This part is the muscle over one finger joint of an air-driven therapy glove. It lengthens under pressure to curl the finger, and shortens under vacuum to straighten it.

- Ends: two soft PVC sockets on one axis, 11.06 mm across and 3.2 mm deep, their mouths 13.5 mm apart. The holes behind them are 9 to 10.2 mm wide.
- Room: 18 mm across, because a support passes 9 mm below the axis.
- Cloth that doesn't stretch lies below, its middle 13.25 mm from the axis. The part bends about it by up to 39°.
- Push: at least 16 N at 120 kPa.
- Working pressure -70 to +120 kPa; limits -80 and +140 kPa.
- Room temperature 5 to 40 °C, with many strokes a day.
- Needed: 360,000 a year.

Push comes from area, and the room allows little more than 17 mm. With 17 mm crests, 11 mm roots and a 0.4 mm wall, the mean diameter is 13.6 mm and the area 145 mm². At 0.12 N/mm² that gives 17.4 N.

Five folds at a pitch of 2.7 mm fill the 13.5 mm. The top of the folds lies 21.75 mm above the cloth's middle, so a bend of 39° (0.68 rad) lengthens it by 14.8 mm, or 3.0 mm a fold. A fold is flat at 4.5 mm, so some shape is left. Crests and roots are rounded to 0.5 mm at mid-wall, to spread the bending.

It is extrusion blown in soft PVC of 93 Shore A and trimmed at the necks. These are plain and 3.2 mm long, for solvent cement: 110 mm² of joint holds the 11.6 N pull at -80 kPa. Fold life, and stiffness in the cold, have to be tested.

The part in OpenSCAD (millimetres):

```openscad
/*
Joint bellows. Its axis is Y, and its folds run from one socket's mouth at y = 0 to the other's at y = -13.5.

The same functions draw the glove's longer bellows. Those have plain lands between their ribbed lengths, and each land
sits in the eye of a band, a ring on the rail (a strip on the cloth) below. This part has no such lands, only its two necks.
*/

$fn = 96;

CREST_D = 17;
FOLD_PITCH = 2.7;  // close folds make up for the least wall that can be blown
ROOT_D = 11;
BELLOWS_WALL = 0.4;
FOLD_R = 0.5;
NECK_L = 3.2;  // a fold lies flat when it is opened by 4.5
JOINT_FOLDS = 5;
ARC_STEPS = 16;

// The middle of the wall
root = (ROOT_D - BELLOWS_WALL) / 2;
crest = (CREST_D - BELLOWS_WALL) / 2;
rise = crest - root - 2 * FOLD_R;
run = FOLD_PITCH / 2;
lean = atan2(run, rise) - asin(2 * FOLD_R / norm([rise, run]));  // of a flank

function arc(centre, r, start, end) =
    [for (i = [0:ARC_STEPS])
        let (a = start + (end - start) * i / ARC_STEPS)
        centre + r * [cos(a), sin(a)]];

// One side of the folds' wall as [radius, y], from root to root, at an offset out from its middle.
function fold_side(folds, out) =
    [for (k = [0:folds]) each concat(
        arc([root + FOLD_R, -k * FOLD_PITCH], FOLD_R - out,
            k == 0 ? 180 : 90 + lean, k == folds ? 180 : 270 - lean),
        k < folds
            ? arc([crest - FOLD_R, -k * FOLD_PITCH - run], FOLD_R + out, 90 - lean, lean - 90)
            : [])];

// The folds' side with a plain neck at each end.
function bellows_side(folds, out) = concat(
    [[root + out, NECK_L]],
    fold_side(folds, out),
    [[root + out, -folds * FOLD_PITCH - NECK_L]]);

function reversed(points) = [for (i = [len(points) - 1:-1:0]) points[i]];

module bellows_section(folds) {
    polygon(concat(
        bellows_side(folds, BELLOWS_WALL / 2),
        reversed(bellows_side(folds, -BELLOWS_WALL / 2))));
}

module make_bellows(folds) {
    rotate([-90, 0, 0])
        rotate_extrude()
            bellows_section(folds);
}

make_bellows(JOINT_FOLDS);
```
